Inside the cargo body of a delivery robot, a roof plate with the lidar and the lid's hinges stands on four supports above a floor plate. The floor plate's top is 350 mm above ground and the roof plate's underside 561 mm; the supports are centred 120 mm to either side of the robot's middle, at 142 and 196 mm in front of its centre, and both plates are 5 mm aluminium. Under the middle of each support the floor plate has a 10 mm vent hole. Circuit boards between them reach out to 108 mm from the middle. The worst load is a sideways push on the roof of about 250 N, since more would tip the laden robot over. It is dry in there. At 100 robots a year that makes 400 pieces.

The distance between the plates fixes the length at 211 mm, and the load is small. Shared by four supports held at both ends, 250 N bends each with 62.5 × 211 / 2 = 6.6 N·m.

A square tube of 20 x 20 x 2 mm has a section modulus of 787 mm³, so the stress is about 8 MPa. Even the metal softened beside a weld stands that many times over. A solid bar of the same size would weigh 2.8 times as much for nothing.

6061 can be welded to both plates, and the tube's flat sides give straight fillets and stay 2 mm clear of the boards. The piece is stock tube with two square saw cuts, with no holes or threads: air heated by the welding leaves through the vent in the floor plate. The cuts must be square and all four lengths equal, because they set the roof plate level.

The model, in CadQuery:

```python
"""Frame post. z is the height above ground; x and y are measured from the post's own axis."""

import cadquery as cq

WALL = 3
BODY_Z = 342
ROOF_Z = 572
SHELL_TOP_Z = ROOF_Z - WALL
FLOOR_Z = BODY_Z + WALL
FLOOR_T = 5
FLOOR_TOP = FLOOR_Z + FLOOR_T
ROOF_PLATE_Z = SHELL_TOP_Z - WALL - FLOOR_T
TUBE = (20, 2, 0.5)


def make_frame_post():
    size, wall, corner = TUBE
    length = ROOF_PLATE_Z - FLOOR_TOP
    bore = (
        cq.Workplane("XY")
        .workplane(offset=FLOOR_TOP)
        .rect(size - 2 * wall, size - 2 * wall)
        .extrude(length)
    )
    return (
        cq.Workplane("XY")
        .workplane(offset=FLOOR_TOP)
        .rect(size, size)
        .extrude(length)
        .edges("|Z")
        .fillet(corner)
        .cut(bore)
    )


result = make_frame_post()
```
